The lid of a centrifuge rotor needs a ring seal that is aerosol-tight at 15,060 rpm and at rest, and that also serves as the main spring of the lid's lock. Heights are from the flat top of a ridge in the rotor, at 63 to 65 mm radius. The lid has a channel from 62 to 65.4 mm radius whose floor stops at +2.4 mm, give or take 0.15 mm. The channel's inner wall goes down to -3.5 mm and has a side groove, 1.2 mm wide and deep, with its upper edge at -1.4 mm. The lid may sit about 0.1 mm off centre. Together with a smaller seal, this one should push up with roughly 170 N. Customers change it by hand after about 50 autoclavings at 121 °C. 6,000 a year, plus spares.

Soft silicone, 30 Shore A, stands the steam and gives a gentle spring. The ring is compression-moulded, and the mould parts on the foot's edge and the rib, so no flash lies on a sealing face.

The foot is 3 mm high in a 2.4 mm gap: 0.6 mm of squeeze, or 20%, and 15 to 25% over the tolerance. It is a 1 mm web with a rounded bead above and below. A bead yields more softly than a solid block, and at 64 mm radius it meets the middle of the ridge, so a small shift does not matter.

From the foot a thin lip, 0.85 to 0.7 mm thick, hangs down to -3.1 mm between the lid's wall and the ridge. Spinning throws it outward against the ridge's inner face, so the seal tightens with speed. A rib on the lip's inner side fits the groove and holds the seal without glue.

The part in CadQuery (millimetres):

```python
"""Lid seal, drawn unsqueezed. z is from the lid's top face; the top of the rotor's ridge lies at z = -3.9 when the lid is locked."""

import math
import cadquery as cq

RIDGE_R = 63
RIDGE_W = 2
SEAL_R = (62, 65.4)
SEAL_FLOOR = 1.5
SEAL_FOOT, SEAL_WEB, BEAD_ROUND, BEAD_ANGLE = 3, 1, 0.3, 27  # the foot has a bead toward the lid and one toward the ridge
SEAL_LIP, SEAL_END = (0.85, 0.7), -7  # spinning throws the lip against the ridge's inner face
RIB_DEPTH, RIB_W, RIB_TOP = 1.2, 1.2, -5.3


def notch(r, root, z, width):
    """A square groove in a round face, from its upper edge to its lower."""
    return [(r, z + width / 2), (root, z + width / 2), (root, z - width / 2), (r, z - width / 2)]


RIB = notch(SEAL_R[0], SEAL_R[0] - RIB_DEPTH, RIB_TOP - RIB_W / 2, RIB_W)[::-1]
WEB_Z = -SEAL_FLOOR - SEAL_FOOT / 2

r, top, under = RIDGE_R + RIDGE_W / 2, WEB_Z + SEAL_WEB / 2, WEB_Z - SEAL_WEB / 2
angle = math.radians(BEAD_ANGLE)
apex = (SEAL_FOOT - SEAL_WEB) / 2 + BEAD_ROUND / math.sin(angle) - BEAD_ROUND
half = apex * math.tan(angle)

# each bead's round runs from flank to flank over its tip
round_x = BEAD_ROUND * math.cos(angle)
tip_z = SEAL_FOOT / 2
round_z = tip_z - BEAD_ROUND * (1 - math.sin(angle))

result = (
    cq.Workplane("XZ")
    .polyline(RIB + [(SEAL_R[0], top), (r - half, top), (r - round_x, WEB_Z + round_z)])
    .threePointArc((r, WEB_Z + tip_z), (r + round_x, WEB_Z + round_z))
    .lineTo(r + half, top)
    .lineTo(r + half, under)
    .lineTo(r + round_x, WEB_Z - round_z)
    .threePointArc((r, WEB_Z - tip_z), (r - round_x, WEB_Z - round_z))
    .lineTo(r - half, under)
    .lineTo(SEAL_R[0] + SEAL_LIP[0], under)
    .lineTo(SEAL_R[0] + SEAL_LIP[1], SEAL_END)
    .lineTo(SEAL_R[0], SEAL_END)
    .close()
    .revolve(360, (0, 0, 0), (0, 1, 0))
)
```
